Our quadcopter stands on two horizontal skid tubes, and each end needs a foot: four an aircraft, 800 a year.

The tube is carbon, 12 mm outside and 10 mm inside, cut square. Its last 30 mm are free. The tube's axis must lie 11 mm above the ground. A hard landing puts about 30 N on each foot. Crews set down on rock, wet steel and vehicle roofs, so it should grip, protect the tube's open end and leave no marks of hard edges. Outdoor use, sun and rain, -20 to 50 °C. In the carrying case there is 30 mm of depth for it.

Grip and a soft landing ask for rubber. EPDM stands sun, rain and the cold, and 800 a year justify a simple mould.

I make the foot a ball of 23 mm, so it meets uneven ground without an edge and fits the 30 mm of depth. A small flat, 11 mm from the centre, is the sole and sets the tube's height. There are 5 mm of rubber between it and the tube to take the landing.

A blind 12 mm hole takes the tube, which is bonded in. The ball is cut off 9 mm from its centre on that side, which leaves 12.5 mm of hole and a rim a little over 1 mm thick. Beyond the tube's end there are 8 mm of rubber, so a knock from the front does not reach the carbon. The mould parts at the ball's equator, and a core pin forms the hole.

CAD program (CadQuery, mm):

```python
"""Foot. A rubber ball with its sole at +x; the skid comes in from +z."""

import cadquery as cq

LEG_D = 12
FOOT_D = 23
FOOT_SOLE = 11
FOOT_BORE = 15

bore = (
    cq.Workplane("XY", origin=(0, 0, FOOT_D / 2))
    .circle(LEG_D / 2)
    .extrude(-FOOT_BORE)
)
top = (
    cq.Workplane("XY", origin=(0, 0, FOOT_D / 2 - 2.5))
    .rect(2 * FOOT_D, 2 * FOOT_D)
    .extrude(FOOT_D)
)
sole = (
    cq.Workplane("YZ", origin=(FOOT_SOLE, 0, 0))
    .rect(2 * FOOT_D, 2 * FOOT_D)
    .extrude(FOOT_D)
)

foot = cq.Workplane("XY").sphere(FOOT_D / 2).cut(bore).cut(top).cut(sole)

result = foot
```
